- Housing for a strip antenna, carried crosswise on a boom ahead of a drone's payload box.
- Datum: centre of the housing, x along it, y rearward, z up.
- Antenna: a printed strip, 228 × 16 × 1.6 mm and 11 g, standing on edge. It is held to the front wall by foam tape 1.1 mm thick.
- Boom: a carbon tube, 12 mm outside and 10 mm inside, arriving from behind along y. The antenna's 2 mm coaxial cable runs inside it.
- Cover: an acetal plate, 254 × 21.4 × 1.5 mm, lying between the walls and flush with their lower edge. Four 2.9 × 9.5 mm tapping screws hold it from below.
- The housing must let radio waves through, and the strip must be reachable from below.
- Outdoors, 0 to 40 °C; landing shocks up to 15 g.
- Nothing else limits its size, but weight at the boom's end should be low.
- 40 a year.

Metal or carbon would screen the antenna, so the housing is nylon. Sintered PA12 gives a thin box with a solid middle in one piece, without a mould.

The bar is 258 × 25 × 25 mm with 1.5 mm walls, open below. Four posts inside, at x = ±30 and ±120, take the screws of a cover; the outer pair stand just beyond the strip's ends.

The boom is bonded 18 mm deep in a 12.2 mm socket. A tapered boss at the back and a solid block inside surround it, and a 7 mm hole leads the cable on.

Nylon grows about 0.1 mm per metre and degree, far more than the strip. Over 30 °C the difference is about 0.6 mm, or 0.3 mm at each end. The 1.1 mm tape takes that up in shear.

The part in build123d (millimetres):

```python
"""Antenna bar."""

from build123d import *

GLUE = 0.2
WALL = 1.5
BOOM_D = 12
BAR_L = 258
BAR_SIDE = 25
BAR_BOSS = 8
BAR_SEAT = 18
BAR_SCREWS = [(x, 0) for x in (-120, -30, 30, 120)]
TAPPING_PILOT = 2.3
LOW = (Align.CENTER, Align.CENTER, Align.MIN)
UP = (0, 0, 1)
FRONT = (0, -1, 0)


def level(points, z):
    return [(x, y, z) for x, y in points]


def rods(starts, way, d, length, mode=Mode.ADD):
    with Locations(*[Plane(origin=start, z_dir=way) for start in starts]):
        Cylinder(d / 2, length, align=LOW, mode=mode)


def bores(starts, way, d, depth):
    rods(starts, way, d, depth, Mode.SUBTRACT)


def block(xs, ys, zs, mode=Mode.ADD):
    with Locations((sum(xs) / 2, sum(ys) / 2, sum(zs) / 2)):
        Box(abs(xs[1] - xs[0]), abs(ys[1] - ys[0]), abs(zs[1] - zs[0]), mode=mode)


def window(xs, ys, corner, plane=Plane.XY):
    """A rounded rectangle between two x and two y of a plane."""
    with BuildSketch(plane) as sketch:
        with Locations((sum(xs) / 2, sum(ys) / 2)):
            RectangleRounded(abs(xs[1] - xs[0]), abs(ys[1] - ys[0]), corner)
    return sketch.sketch


half, side = BAR_L / 2, BAR_SIDE / 2
with BuildPart() as bar:
    Box(BAR_L, BAR_SIDE, BAR_SIDE)
    fillet(bar.edges(), 1.5)
    loft([window((-w, w), (-h, h), 4, Plane.XZ.offset(-y)) for w, h, y in ((22, side - 1.6, side), (12, side - 1.6, side + BAR_BOSS))])
    # open below, for the antenna element
    block((WALL - half, half - WALL), (WALL - side, side - WALL), (-side, side - WALL), Mode.SUBTRACT)
    block((-10, 10), (-3, side), (WALL - side, side - 1))
    rods(level(BAR_SCREWS, WALL - side), UP, 7, BAR_SIDE - WALL - 1)
    bores(level(BAR_SCREWS, WALL - side), UP, TAPPING_PILOT, 10)
    bores([(0, side + BAR_BOSS, 0)], FRONT, BOOM_D + GLUE, BAR_SEAT)
    bores([(0, side + BAR_BOSS, 0)], FRONT, 7, side + BAR_BOSS + 3)

result = bar.part
```
